A flat slider, 3 mm thick, must run straight along the handle of a wooden hand-held claw, and this piece guides it. The handle has a lengthwise slot 3.5 mm wide; its top lies 1.2 mm below the slider's underside and it is 3 mm thick. The slider offers two slots, each 3.3 mm wide. Measured from its link pins, with forward positive, one runs from -23.5 to -12.5 mm and the other from -2.5 to 4.5 mm. The first opens forward into a cross slot, 2.1 mm long, in which the plunger's thumb disc stands. Above the rear slot lies the neck of a syringe plunger, 4.5 mm over the slider's underside. A tie 2.5 mm wide, centred at -19.5 mm, passes close under the slider and draws everything up against that neck. The stroke is 23 mm, by hand and without grease. 20,000 are wanted each year, to be fitted by pupils without glue.

Standing on edge, a piece of 3 mm plywood fits both widths: 0.3 mm of play in the slider and 0.5 mm in the handle. It comes off the laser like any flat part, since its whole shape is in the profile.

Two lugs rise through the slider's slots, with a seat between them on which the slider rests. The rear lug reaches up to the plunger's neck, so the tie clamps the key between neck and strap and no glue is needed. A notch 3 mm wide, cut from the lower edge right up to the slider's underside, lets the tie pass without rubbing in the handle's slot.

The key is 28 mm long, longer than the stroke, which limits how far the slider can skew in the slot's play. It stands 2 mm out below the handle, so it stays engaged through the full thickness if the slider lifts a little. Chamfers of 0.8 mm take the points off the lower corners. They lie in the profile, so they give no lead across the slot's width; the 0.5 mm of play must do for that.

CAD program (CadQuery, mm):

```python
"""Slider key. Stands upright under the slider and guides it in the handle's slot. Y = 0 is the slider's underside."""

import cadquery as cq

PLY = 3
END_PLAY = 0.15  # play of the claw's links, up and down; here it only helps to set the slider's height
TAIL_L = 10
NOTCH_W = 3
SLIDER_FRONT = 4.5
SLIDER_REAR = -18
SLIDER_LIFT = 1.1  # it rides on the heads of its pins and on its tie
BAR_L = 2.5
DISC_SLOT_X = -11.5
DISC_SLOT_L = 2.1
KEY_LUG_L = 7
KEY_BELOW = 2  # how far the key stands through the handle
KEY_LEAD = 0.8
BARREL_D = 13.7
RIB_NECK_W = 8.4
PLATE_Z = TAIL_L - PLY
PAD_Z = PLATE_Z + PLY
CRANK_Z = PAD_Z + END_PLAY / 2
SLIDER_Z = CRANK_Z + SLIDER_LIFT
TOOL_Z = PAD_Z + PLY + BARREL_D / 2
TONGUE_END = SLIDER_REAR - NOTCH_W - BAR_L
PLUNGER_TIE_X = SLIDER_REAR - NOTCH_W / 2
KEY_TOP = TOOL_Z - RIB_NECK_W / 2 - SLIDER_Z  # the plunger's neck lies on the rear lug

bottom = PLATE_Z - KEY_BELOW - SLIDER_Z
seat_rear, seat_front = DISC_SLOT_X - DISC_SLOT_L / 2, SLIDER_FRONT - KEY_LUG_L
key = (
    cq.Workplane("XY")
    .moveTo(TONGUE_END, bottom)
    .rect(SLIDER_FRONT - TONGUE_END, KEY_TOP - bottom, centered=False)
    .extrude(PLY)
    .edges("|Z")
    .edges("<Y")
    .chamfer(KEY_LEAD)
    # seat for the slider, between the two lugs
    .moveTo(seat_rear, 0)
    .rect(seat_front - seat_rear, KEY_TOP, centered=False)
    .cutBlind(PLY)
    # notch for the tie
    .moveTo(PLUNGER_TIE_X, bottom / 2)
    .rect(NOTCH_W, -bottom)
    .cutBlind(PLY)
)

result = key
```
